- Closes the planet carrier of a hip exoskeleton's drive and turns with it; 4,000 a year.
- Datum: hip axis, z outward from the output flange.
- Carrier: three pillars end at z 25.9, with a 37.5 mm recess down to z 24.7, and M3 threads at radius 14.6, at 90, 210 and 330°.
- Planet pins: 4 mm, radius 12, at 30, 150 and 270°, ending at z 27.3. The carrier places them; the cap supports their free ends. Each pin carries 333 N at peak, shared by both ends.
- Sun-shaft bearing: 9 mm outside, 4 wide, from z 24.8.
- Support bearing: 17 mm bore, 5 wide, from z 28.5; it carries about 330 N across the axis at peak.
- Encoder ring: 13 mm bore, 2.5 high, from z 33.5.
- A rotor nose, 6.8 mm across, turns inside above z 28.8.
- The fixed housing begins at z 28.2, outside a radius of 13 mm.

Three round seats and a locating edge on one axis make this a turned part. 7075-T6 keeps it light and strong enough for a 3 mm flange.

The flange's 37.48 mm edge centres it in the carrier's recess, and three countersunk M3 screws leave its face clear of the housing. A stepped hub rises from it: 17.005 mm for a light press in the support bearing, then 12.98 mm for the bonded encoder ring. Inside, an 8.99 mm seat grips the sun shaft's bearing. Above it a 7.8 mm bore forms the shoulder and clears the rotor's nose by 0.5 mm a side.

If the cap also placed the pins, two hole patterns would fight. Its pin holes are therefore 4.1 mm, with a lead-in, and filled with retaining compound. Half of 333 N on 4 × 1.95 mm, less lead-in and pin chamfer, is 21 MPa. Pin and screw holes are cut in one set-up, so any cap fits any carrier.

The part in build123d (millimetres):

```python
"""Carrier cap."""

from math import cos, radians, sin
from build123d import *

def sind(angle):
    return sin(radians(angle))


def cosd(angle):
    return cos(radians(angle))


def polar(radius, angle):
    return radius * cosd(angle), radius * sind(angle)


MODULE = 0.4
SUN_TEETH = 12
PLANET_TEETH = 48
PLANET_R, PLANET_ANGLES = MODULE * (SUN_TEETH + PLANET_TEETH) / 2, (30, 150, 270)
GEAR_Z, GEAR_W, GEAR_PLAY = 16.5, 8, 0.2
GEAR_TOP = GEAR_Z + GEAR_W
BOND_GAP = 0.02                      # of what slides on and is held by retaining compound
OUTPUT_BEARING, CAP_BEARING, SUN_BEARING = (30, 42, 7), (17, 26, 5), (4, 9, 4)  # 6806, 6803, 684
JOURNAL_PRESS = 0.005
SEAT_PRESS = 0.01
(OUTPUT_JOURNAL, OUTPUT_SEAT), (CAP_JOURNAL, CAP_SEAT), (SUN_JOURNAL, SUN_SEAT) = (
    (bore + JOURNAL_PRESS, outside + BOND_GAP) for bore, outside, _ in (OUTPUT_BEARING, CAP_BEARING, SUN_BEARING))
UPPER_SUN_SEAT = SUN_BEARING[1] - SEAT_PRESS
CAP_BEARING_Z = 28.5
ENCODER_RING = (13, 17, 2.5)
CARRIER_FLOOR = GEAR_Z - GEAR_PLAY
CARRIER_TOP = GEAR_TOP + GEAR_PLAY
CARRIER_CAP_T = 3
CAP_PILOT_D = 37.5
CAP_PILOT_PLAY = 0.02
PILLAR_R = 14.6
PILLAR_ANGLES = (90, 210, 330)
PIN_D = 4
PIN_LEAD_IN = 0.3
PIN_PLAY = 0.1                       # the carrier alone places the pins; in the cap they find room, and are bedded in retaining compound


def chamfered(*corners):
    """The (r, z) corners of a turned section; a third number is the chamfer at that corner."""
    points = []
    for before, (r, z, *size), after in zip(corners[-1:] + corners[:-1], corners, corners[1:] + corners[:1]):
        ways = [(Vector(other[:2]) - Vector(r, z)).normalized() for other in (before, after)] if size else []
        points += [(r + way.X * size[0], z + way.Y * size[0]) for way in ways] or [(r, z)]
    return points


def half_section(points):
    with BuildSketch(Plane.XZ) as section:
        Polygon(*points, align=None)
    return section.sketch


CLEARANCE = {2.5: 2.9, 3: 3.4, 4: 4.5}
COUNTERSINK = {3: 6.9, 4: 9.2}       # ISO 10642 heads, 0.1 under the face
SUN_BEARING_Z = (CARRIER_FLOOR - SUN_BEARING[2], CARRIER_TOP + 0.1)
HUB_FOOT = SUN_BEARING_Z[1] + SUN_BEARING[2]
CAP_BEARING_TOP = CAP_BEARING_Z + CAP_BEARING[2]
SUN_SHOULDER_D = 7.8
CARRIER_CAP_SECTION = chamfered(
    (UPPER_SUN_SEAT / 2, CARRIER_TOP, 0.3), ((CAP_PILOT_D - CAP_PILOT_PLAY) / 2, CARRIER_TOP, 0.3), ((CAP_PILOT_D - CAP_PILOT_PLAY) / 2, CARRIER_TOP + CARRIER_CAP_T, 0.3),
    (9.6, CARRIER_TOP + CARRIER_CAP_T), (9.6, CAP_BEARING_Z), (CAP_JOURNAL / 2, CAP_BEARING_Z), (CAP_JOURNAL / 2, CAP_BEARING_TOP, 0.3),
    ((ENCODER_RING[0] - BOND_GAP) / 2, CAP_BEARING_TOP), ((ENCODER_RING[0] - BOND_GAP) / 2, CAP_BEARING_TOP + ENCODER_RING[2], 0.3),
    (SUN_SHOULDER_D / 2, CAP_BEARING_TOP + ENCODER_RING[2]), (SUN_SHOULDER_D / 2, HUB_FOOT), (UPPER_SUN_SEAT / 2, HUB_FOOT))

with BuildPart() as cap:
    revolve(half_section(CARRIER_CAP_SECTION), Axis.Z)
    with Locations(*[Plane((*polar(PLANET_R, angle), CARRIER_TOP), z_dir=(0, 0, -1)) for angle in PLANET_ANGLES]):
        CounterSinkHole((PIN_D + PIN_PLAY) / 2, PIN_D / 2 + PIN_LEAD_IN, counter_sink_angle=90)
    with Locations(*[(*polar(PILLAR_R, angle), CARRIER_TOP + CARRIER_CAP_T) for angle in PILLAR_ANGLES]):
        CounterSinkHole(CLEARANCE[3] / 2, COUNTERSINK[3] / 2, counter_sink_angle=90)

result = cap.part
```
